Between worm and large gear, a breaker's charging drive has a countershaft with three wheels. Distances count to the right from the gear housing's left face.

- A 6002 bearing, 0 to 9 mm, is held endways by the housing and the side plate, whose hole is 26 mm.
- A 6001 bearing, 104.2 to 112.2 mm, floats in the housing.
- A spacer fills 9 to 11.3 mm.
- The wheels have 15 mm bores and 30 mm hubs with 5 mm cross pins: ratchet, 11.3 to 29.2, pin at 24.2; pinion, 38 to 66, pin at 61; worm wheel, 66.2 to 92.2, pin at 71.2.

The housing is a frame, open above and below. The wheels are lowered into it first, and the shaft, with its 6002 bearing and spacer, is then pushed through them from the left.

The motor puts 82 N m on the large gear, 4.4 times slower, so 18.6 N m passes from worm wheel to pinion. Indoors, greased; 1,500 a year.

How it is assembled shapes this shaft: it has to slide through three wheels already standing in their frame. It is therefore ground to 14.95 mm over the wheels' length, 0.05 mm under their bores. Only the bearing seats are tight, at 15.01 and 12.01 mm.

The pins drive the wheels. Their 5 mm holes are reamed through shaft and hub together, so that they line up. Pinion and worm wheel turn their hubs toward each other, and the full torque passes through only 10 mm of shaft, between their pins.

C45 bright bar of 19.05 mm is turned, ground and phosphated. The bar's own diameter remains as a 3 mm collar at the left end. It lies in the side plate's hole and holds the 6002 bearing's inner ring, which locates the shaft.

At the right, the shoulder at 104.2 mm and a clip in a groove at 112.3 mm hold the small bearing's inner ring. That bearing floats, so it isn't loaded endways when the parts warm up.

CAD program (FreeCAD, mm):

```python
"""Countershaft. Only the bearings' seats are tight; the three hubs slide and turn on it until their pins are driven.

The shaft lies along z, which counts to the right. The gear housing's left face is at z = 33.76 (PLATE_OUT), not at 0.
"""

import FreeCAD as App
import Part
from FreeCAD import Vector

T_PLATE = 4.76
T_PAWL = 7.94
T_CAM = 12.7
SEAT_FIT = 0.01
END_PLAY = 0.1
PIN_LEAD = 0.3
CLIP = {3.2: (7, 0.6), 4: (9, 0.7), 6: (12, 0.7), 8: (16, 1), 9: (18.5, 1.1), 12: (23, 1.3)}  # DIN 6799 by groove: outside, thickness
CHARGE_HOLE = (118, 182)
PLATE_IN = 29
PLATE_OUT = PLATE_IN + T_PLATE
BIG_BEARING, COUNTER_BEARING, SMALL_BEARING = (30, 55, 13), (15, 32, 9), (12, 28, 8)  # 6006, 6002, 6001
HOUSING_LIP = 2
RING = 3.5
HOUSING_L = HOUSING_LIP + BIG_BEARING[2]
CAM_STACK = PLATE_IN + HOUSING_L + RING
DISC_FACE = CAM_STACK + T_CAM
SLEEVE_FLANGE = 12.5
WHEEL_X = DISC_FACE + SLEEVE_FLANGE + END_PLAY
GEAR_HUB = 10
GEARBOX_X = (PLATE_OUT, 146)
GEARBOX_WALL = 11
TAIL_X = GEARBOX_X[1] - SMALL_BEARING[2]
RATCHET_X = PLATE_OUT + GEARBOX_WALL + 0.3
PINION_X = WHEEL_X - 1
PINION_W = 18
WORM_WHEEL_W = 16
HUB_PLAY = 0.05
COUNTER_PIN_X = (RATCHET_X + T_PAWL + GEAR_HUB / 2, PINION_X + PINION_W + GEAR_HUB / 2, CHARGE_HOLE[0] - (WORM_WHEEL_W + GEAR_HUB) / 2)

bore, _, width = COUNTER_BEARING
edge = 0.5
start, end = PLATE_OUT - 3, GEARBOX_X[1] + 3.5
collar = 19.05 / 2
seat = (bore + SEAT_FIT) / 2
body = (bore - HUB_PLAY) / 2
tail = (SMALL_BEARING[0] + SEAT_FIT) / 2

# The groove for a DIN 6799 clip
groove = 9
groove_start = GEARBOX_X[1] + END_PLAY
groove_end = groove_start + CLIP[groove][1] + 0.05

# The section in (radius, height)
section = [
    (0, start),
    (collar - edge, start),
    (collar, start + edge),
    (collar, PLATE_OUT),
    (seat, PLATE_OUT),
    (seat, PLATE_OUT + width),
    (body, PLATE_OUT + width),
    (body, TAIL_X - PIN_LEAD),
    (body - PIN_LEAD, TAIL_X),
    (tail, TAIL_X),
    (tail, groove_start),
    (groove / 2, groove_start),
    (groove / 2, groove_end),
    (tail, groove_end),
    (tail, end - edge),
    (tail - edge, end),
    (0, end),
    (0, start),
]
profile = Part.Face(Part.makePolygon([Vector(r, 0, z) for r, z in section]))
shaft = profile.revolve(Vector(0, 0, 0), Vector(0, 0, 1), 360)

for z in COUNTER_PIN_X:
    shaft = shaft.cut(Part.makeCylinder(5 / 2, 40, Vector(0, -20, z), Vector(0, 1, 0)))

result = shaft
Part.show(result)
```
